- The only start and stop control of a toy robot, on the front of its belly. A child must find it by touch.
- Datum: the button's axis, and the plane of two pairs of ribs behind the belly skin. Distances in mm.
- The skin's outer face is 3.6 in front of the datum plane, with an 11.4 hole.
- The ribs stop the button from coming out. Their inner edges are 6.0 either side of the axis.
- Behind them is a sleeve: a cup 15.4 across with its floor at 2.5, then a guide bore, 4.4 narrowing to 4.26, as far as 9.8.
- A push switch waits at 12.6 behind the plane and presses forward. It has 1.7 of travel left.
- The switch must never take the full push of 30 N.
- 100,000 a year, indoors.

A push of 30 N must end in the sleeve, not in the switch. A 15 mm flange, 1.2 mm thick, rests on the ribs and meets the sleeve's floor after 1.3 mm. The switch still has 0.4 mm left.

The part is one ABS moulding: cap, flange and stem. The cap is 11 mm across, 0.2 mm clear of the hole all round. It domes to 6.6 mm, so it stands 3 mm proud of the skin.

The stem reaches 12.6 mm back, where it just touches the switch. It tapers for draft and keeps about 0.12 mm a side in the guide.

A solid cap would sink at its face, so it is hollow round the stem, with a skirt about 1.3 mm thick. A solid stem would be 4.3 mm thick where it meets a face of about 1.5 mm, and the middle of the cap would still sink. So the stem is a cross of two webs over its whole length, within the same round outline. They are 0.9 mm thick at the face, about 60% of its thickness, and draft leaves 0.6 mm at the tip. Between them the face is 1.5 to 1.7 mm thick. A flat on the flange keeps the gate mark off the sleeve.

The model, in build123d:

```python
"""Belly button. z = 0 is the front of its flange."""

from build123d import *

BUTTON_D = 11
BUTTON_Y = 52.9
FLANGE_D = 15
FLANGE_T = 1.2
STEM_D = 4.2
WEB_T = 0.9  # at the face, which a thicker web would sink
SWITCH_H = 13
SWITCH_HELD = 0.3
GATE_MARK = 0.55
BOARD_Y = 26
BOARD_T = 1.6
CUT = Mode.SUBTRACT


def brick(x0, x1, y0, y1, z0, z1):
    return Solid.make_box(abs(x1 - x0), abs(y1 - y0), abs(z1 - z0), Plane((min(x0, x1), min(y0, y1), min(z0, z1))))


stem = BUTTON_Y - (BOARD_Y + BOARD_T + SWITCH_H - SWITCH_HELD)
r, tip = BUTTON_D / 2, STEM_D / 2 - 0.009 * stem
half, thin = WEB_T / 2, WEB_T / 2 - 0.009 * (stem + 6.2)
post = Solid.revolve(Face(Wire.make_polygon([(0, 0, 5.4), (STEM_D / 2 + 0.05, 0, 5.4), (tip, 0, 0.6 - stem), (tip - 0.6, 0, -stem), (0, 0, -stem)])), 360, Axis.Z)  # the stem's outline
web = Solid.extrude(Face(Wire.make_polygon([(-half, -3, 5.2), (half, -3, 5.2), (thin, -3, -stem - 1), (-thin, -3, -stem - 1)])), Vector(0, 6, 0))
with BuildPart() as button:
    with BuildSketch(Plane.XZ):
        with BuildLine():
            Polyline((r - 0.02, 4.4), (r + 0.03, 0), (FLANGE_D / 2, 0), (FLANGE_D / 2, -FLANGE_T), (r - 1.25, -FLANGE_T), (r - 1.35, 3.8), (STEM_D / 2 - 0.15, 4.9),
                     (0, 4.9), (0, 6.6))
            ThreePointArc((0, 6.6), (r * 0.55, 6), (r - 0.02, 4.4))
        make_face()
    revolve(axis=Axis.Z)
    add([post & web, post & Rot(0, 0, 90) * web])  # the stem is a cross, so that the face doesn't sink over it
    add(brick(FLANGE_D / 2 - GATE_MARK, FLANGE_D, -5, 5, -FLANGE_T, 0), mode=CUT)  # a flat keeps its gate mark off the sleeve

result = button.part
```
